Three mounts together float a 9 g camera on a quadcopter whose rotors shake it at about 500 Hz, and no more than a tenth of that may reach the picture. Each joins two parallel sheets, both 1 mm thick with a 3 mm hole on the mount's axis, whose facing sides are 4.3 mm apart; below the lower sheet there is only 1 mm of depth, in a recess 7.6 mm across. They must go in by hand without screws, either way up, and 30,000 are needed a year.

To pass a tenth, the camera's own bounce must be well below 500 Hz. A solid 5.8 mm ball of soft silicone would be about 6 N/mm and put it near 227 Hz, which is too high. A hollow ball with a 0.5 mm wall, in 30 Shore A silicone, is estimated at 0.8 N/mm. Three of them under 9 g bounce at √(2400 / 0.009) / 2π = 82 Hz and pass about 3%, to be confirmed by test.

At each end a 3.4 mm neck fills the 3 mm hole tightly, and a 4.6 mm flange holds behind the sheet. The flange is 0.9 mm thick, so it stays inside the 1 mm recess. A 1.6 mm bore lets the flange fold to pass the hole, and lets the mould's core pin out. Both ends are alike, so it can't be fitted wrongly.

The part in build123d (millimetres):

```python
"""Damper. A thin hollow ball with a neck and a flange at each end; z = 0 is its middle."""

from math import sqrt
from build123d import *

EDGE_R = 0.4
DAMPER_HOLE = 3
SEAT_T = 1
DAMPER_GAP, DAMPER_D, DAMPER_FLANGE_D, DAMPER_FLANGE_T, DAMPER_BORE = 4.3, 5.8, 4.6, 0.9, 1.6
DAMPER_WALL = 0.5                                # a hollow ball of 30 Shore A: 0.8 N/mm, so the camera bounces at 80 Hz, a sixth of the rotors' hover speed
DAMPER_SQUEEZE = 0.4                             # its necks are this much thicker than their holes

neck, shoulder = (DAMPER_HOLE + DAMPER_SQUEEZE) / 2, DAMPER_GAP / 2
lip, end, ceiling = shoulder + SEAT_T, shoulder + SEAT_T + DAMPER_FLANGE_T, shoulder - DAMPER_WALL
flange, bore, ball, room = DAMPER_FLANGE_D / 2, DAMPER_BORE / 2, DAMPER_D / 2, DAMPER_D / 2 - DAMPER_WALL
seat, corner = sqrt(ball ** 2 - shoulder ** 2), sqrt(room ** 2 - ceiling ** 2)
with BuildPart() as damper:
    with BuildSketch(Plane.XZ):
        with BuildLine():
            ThreePointArc((seat, -shoulder), (ball, 0), (seat, shoulder))
            for s in (1, -1):
                FilletPolyline((seat, s * shoulder), (neck, s * shoulder), (neck, s * lip), (flange, s * lip), (flange, s * end),
                               (bore, s * end), (bore, s * ceiling), (corner, s * ceiling), radius=[0, 0, 0, EDGE_R, 0, EDGE_R])
            ThreePointArc((corner, -ceiling), (room, 0), (corner, ceiling))
        make_face()
    revolve(axis=Axis.Z)

result = damper.part
```
